A 0.4 kg spray pump hangs under a drone's plastic tank from a pair of these. The datum is the middle of four M4 inserts in the tank's floor, on their end faces: they sit 35 mm to each side and 29 mm fore and aft, and moulding shrinkage can put each 1.5 mm out. The floor is flat for 41 mm forward, where the tank then drops, and for 35 mm aft, where it rises. The pump is 44 mm wide and has two M4 threads in each side, 13 mm fore and aft and 47 mm down. Its inlet, 19 mm across, sticks out sideways 45 mm forward and 39 mm down. Its outlet, 15 mm across, sticks out at the same place on the other side, and turns aft and down in a barrel 18 mm across that runs 4 mm off the pump's side. Expect vibration, touch-downs at 1.5 m/s and dripping chemicals. A thousand are needed a year.

An angle reaches from the tank's floor to the pump's side with one bend, so it is laser-cut from 2 mm 5052-H32, which folds well at an inside radius of 2 mm, and anodised.

The flange is 22 mm wide and 78 mm long, so it ends 2 mm short of where the tank drops. Its two holes are slots, 4.5 mm wide with 3 mm of travel, and point at the middle of the insert pattern, because shrinkage moves the inserts along those lines.

The side hangs 62 mm down, which leaves 15 mm below the pump's screws. At full length it would run into the inlet, whose edge begins 35.5 mm forward. So it narrows just under the bend to 32 mm each way and clears the inlet by 3.5 mm. Two upright slots, 20 x 5 mm, open the side above the pump's screws.

The part is symmetrical fore and aft, so the same piece turned round serves the other side. There it clears the outlet by 5.5 mm, and the outlet's barrel passes 2 mm outside the sheet.

The model, in CadQuery:

```python
"""Pump bracket. An angle with its flange's top at z = 0, and at x = 0 the face that lies on the pump."""

import math
import cadquery as cq

CLEAR = {3: 3.4, 4: 4.5, 5: 5.5, 6: 6.6}  # ISO 273 clearance holes
TANK_FLOOR = 125
INSERT_PROUD = 3
INSERT_FLOAT = 1.5
PUMP_INSERT_X, PUMP_INSERT_Y = 35, 29
BRACKET_T, BRACKET_TOP, BRACKET_DEPTH, BRACKET_FLANGE = 2, TANK_FLOOR - INSERT_PROUD, 62, 22
BRACKET_L, BRACKET_SIDE_L, BRACKET_CORNER_R, BRACKET_SLOT_W, BRACKET_SLOT_L, BRACKET_SLOT_Z, BRACKET_SLOT_PITCH = 78, 64, 5, 5, 20, -20, 26
PUMP_W = 44
PUMP_Z = 83
PUMP_FEET = [(y, -8) for y in (-13, 13)]  # y and z of the tapped holes in each side


def insert_slots():
    """Short slots that point at the middle of a pattern of the tank's inserts, which shrinks unevenly from tank to tank."""
    slots = cq.Workplane("XY")
    for y in (-PUMP_INSERT_Y, PUMP_INSERT_Y):
        angle = math.degrees(math.atan2(y, PUMP_INSERT_X))
        slots = slots.pushPoints([(PUMP_INSERT_X - PUMP_W / 2, y)]).slot2D(2 * INSERT_FLOAT + CLEAR[4], CLEAR[4], angle)
    return slots.extrude(-BRACKET_T)


def side_shoulders():
    """What the side loses at both ends, where it narrows below the flange."""
    shoulder = -4 * BRACKET_T
    end, side_end = BRACKET_L / 2, BRACKET_SIDE_L / 2
    corner = (
        cq.Workplane("YZ")
        .polyline([(end, shoulder), (side_end, shoulder - (end - side_end)), (side_end, -BRACKET_DEPTH), (end, -BRACKET_DEPTH)])
        .close()
        .extrude(BRACKET_T)
    )
    return corner.union(corner.mirror("XZ"))


def side_holes():
    """The side's slots, and the holes for the pump's feet."""
    slots = (
        cq.Workplane("YZ", origin=(0, 0, BRACKET_SLOT_Z))
        .rarray(BRACKET_SLOT_PITCH, 1, 2, 1)
        .slot2D(BRACKET_SLOT_L, BRACKET_SLOT_W, 90)
        .extrude(BRACKET_T)
    )
    feet = (
        cq.Workplane("YZ")
        .pushPoints([(y, PUMP_Z + z - BRACKET_TOP) for y, z in PUMP_FEET])
        .circle(CLEAR[4] / 2)
        .extrude(BRACKET_T)
    )
    return slots.union(feet)


bend = 2 * BRACKET_T
result = (
    cq.Workplane("XZ")
    .moveTo(0, -BRACKET_DEPTH)
    .lineTo(0, -bend)
    .tangentArcPoint((bend, 0), relative=False)
    .lineTo(BRACKET_FLANGE, 0)
    .lineTo(BRACKET_FLANGE, -BRACKET_T)
    .lineTo(bend, -BRACKET_T)
    .tangentArcPoint((BRACKET_T, -bend), relative=False)
    .lineTo(BRACKET_T, -BRACKET_DEPTH)
    .close()
    .extrude(BRACKET_L / 2, both=True)
    .edges("|Z and >X")
    .fillet(BRACKET_CORNER_R)
    .cut(side_shoulders())
    .edges("|X")
    .filter(lambda e: e.Center().z < -bend)
    .fillet(BRACKET_CORNER_R)
    .cut(insert_slots())
    .cut(side_holes())
)
```
